This gear sits on the shoulder motor of a robot arm and drives the reducer's input wheel.

Measured from the motor's flange: the shaft is 22 mm thick, has a 25 mm shoulder at 8 mm and ends at 41.5 mm. A 6 mm wide key, 18 long, is centred at 30 mm and its top stands 13.4 mm from the axis. A 28 mm end washer with an M5 screw must clamp the gear against the shoulder. The mating wheel has 34 teeth of module 1.25 at 20°, unshifted, lies between 23 and 42 mm, and its axis is 40 mm away.

Peak torque is 28 Nm, both ways, at up to 4,000 rpm in gear oil. Low backlash matters. Our shop can't grind teeth. Quantity: 1,500 a year.

The centre distance fixes the count: 2 × 40 / 1.25 − 34 = 30 teeth, on a 37.5 mm pitch circle. At 28 Nm the tooth force is 28 / 0.01875 = 1.5 kN, modest for a hardened tooth. The teeth are 20 mm wide and cover the 19 mm wheel.

I take 16MnCr5, turned from bar, hobbed, broached for the key, then case-hardened. Hardening moves the teeth slightly and we can't grind them, so the bore is ground first, then the teeth are lapped with their own wheel and the two stay a pair.

A hub fills the distance back to the shaft's shoulder, making the gear 34 mm long. It ends half a millimetre beyond the shaft, which lets the washer clamp the gear and not the shaft. The hub is 33 mm across, below the 34.4 mm root circle, so the hob runs out freely. That still leaves 2.6 mm over the keyway's corners.

The part in CadQuery (millimetres):

```python
"""Axis 2 pinion. z = 0 is the end under the washer, 42 mm from the motor's flange; z runs toward the motor."""

import math
import cadquery as cq

# Teeth
module, count, pressure = 1.25, 30, math.radians(20)
start, end = 0, 20
tip_d = module * (count + 2)
backlash = 0.05 * module

# Blank
shaft = 22
hub_d, hub_end = 33, 34
edge = 0.3

# A DIN 6885 key on the +x side of the shaft
key_width = 6
floor = shaft / 2 - 0.6 * key_width
roof = floor + key_width + 0.2


def polar(radius, angle):
    return radius * math.cos(math.radians(angle)), radius * math.sin(math.radians(angle))


def flank():
    """Five points (radius, degrees from the tooth's middle) on an involute flank, and the root radius."""
    pitch = module * count / 2
    base, root, tip = pitch * math.cos(pressure), pitch - 1.25 * module, pitch + 1.1 * module
    half = (math.pi / 2 - backlash / module) / count + math.tan(pressure) - pressure
    radii = [base + (tip - base) * share for share in (0, 0.12, 0.36, 0.66, 1)]
    return [(r, math.degrees(half - math.tan(math.acos(base / r)) + math.acos(base / r))) for r in radii], root


def tooth_gap():
    side, root = flank()
    step, foot = 360 / count, side[0][1]
    left = [polar(r, a) for r, a in side]
    right = [polar(r, step - a) for r, a in side]
    return (
        cq.Workplane("XY", origin=(0, 0, start))
        .moveTo(*polar(root, foot))
        .lineTo(*left[0])
        .spline(left[1:], includeCurrent=True)
        .threePointArc(polar(side[-1][0], step / 2), right[-1])
        .spline(right[-2::-1], includeCurrent=True)
        .lineTo(*polar(root, step - foot))
        .threePointArc(polar(root, step / 2), polar(root, foot))
        .close()
        .extrude(end - start)
    )


blank = (
    cq.Workplane("XY")
    .circle(tip_d / 2)
    .extrude(end)
    .faces(">Z")
    .edges()
    .chamfer(edge)
    .faces(">Z")
    .workplane()
    .circle(hub_d / 2)
    .extrude(hub_end - end)
    .faces(">Z")
    .workplane()
    .hole(shaft)
    .faces("<Z or >Z")
    .edges()
    .chamfer(edge)
)

keyway = cq.Workplane("XY").box(roof, key_width, 3 * hub_end, centered=(False, True, True))

gap = tooth_gap().val()
gaps = cq.Workplane("XY").polarArray(0, 0, 360, count).eachpoint(lambda loc: gap.moved(loc))

result = blank.cut(keyway).cut(gaps)
```
